In a pallet truck's lift, pairs of levers raise the forks and pull a rod in each fork. Take the fork pivot as datum, x to the rear and z up, forks down. The frame pin is at x -150, z 55; the rod pin at x 35, z 23; and a 34 mm cross tube that joins all the levers at x -42, z 15. All three pins are 22 mm and run in pressed bushes, 26 outside. Each pair takes 41 kN from its rod and up to 1.2 kN m about the pivot. The pivot is 35 above the floor, and 10 must stay free. The lever turns 40 degrees against the forks, whose deck has an edge at x 50, z 44. Joints get no grease. Build 800 a year.

Three pin positions and a tube are given, so the shape is the shortest outline round them: radius 22 at the frame pin and 23 at the other two. The deck's edge sets the limit at the rod pin. It lies 66.6 from the pivot and the rod pin 41.9, so the nose has 24.7, and 23 leaves 1.7. At the pivot, 23 leaves 12 above the floor.

Dry bushes set the thickness. With 20 mm, the rod's pull is 41,000 / (2 x 22 x 20) = 47 MPa, which a filament-wound bush carries without grease.

The tube's hole, 34.4, is the weakest place. About 0.4 kN m passes there in each plate, which gives about 75 MPa with the tube counted as nothing: the plate is 67 high there, with 5 left under the hole and 27 over it. S355 is ample.

The plate is laser cut. The three 26 mm holes are finished after the plates are welded to the tube, because the pins must line up across the truck.

CAD program (CadQuery, mm):

```python
"""Lever plate, drawn flat: y here is the brief's z. The origin is on the floor, 465 ahead of the fork pivot and 35 below it."""

import math
import cadquery as cq

LIFT = 110
LINK_DX = 150
HEAVY_BUSH_D = 26  # outside of the bushes; a rod's pull is 47 MPa on the two that share it
PIVOT = (465, 35)
LEVER_PIN = (PIVOT[0] - LINK_DX, PIVOT[1] + LIFT / 2)
HEEL_PIN = (500, 58)
TUBE_AT = (423, 50)
TUBE_D = 34
LEVER_T = 20


def hull(*circles):
    """The outline round circles (x, y, r) given anticlockwise."""
    ways = [
        math.atan2(b[1] - a[1], b[0] - a[0]) - math.acos((a[2] - b[2]) / math.dist(a[:2], b[:2]))
        for a, b in zip(circles, [*circles[1:], circles[0]])
    ]

    def on(c, t):
        return (c[0] + c[2] * math.cos(t), c[1] + c[2] * math.sin(t))

    outline = cq.Workplane("XY").moveTo(*on(circles[0], ways[-1]))
    for k, c in enumerate(circles):
        turn = (ways[k] - ways[k - 1]) % math.tau
        if k:
            outline = outline.lineTo(*on(c, ways[k - 1]))
        outline = outline.threePointArc(on(c, ways[k - 1] + turn / 2), on(c, ways[k]))
    return outline.close()


def make_lever_plate():
    return (
        hull((*LEVER_PIN, 22), (*PIVOT, 23), (*HEEL_PIN, 23))
        .extrude(LEVER_T)
        .faces(">Z")
        .workplane(origin=(0, 0, 0))
        .pushPoints([LEVER_PIN, PIVOT, HEEL_PIN])
        .hole(HEAVY_BUSH_D)
        .pushPoints([TUBE_AT])
        .hole(TUBE_D + 0.4)
    )


result = make_lever_plate()
```
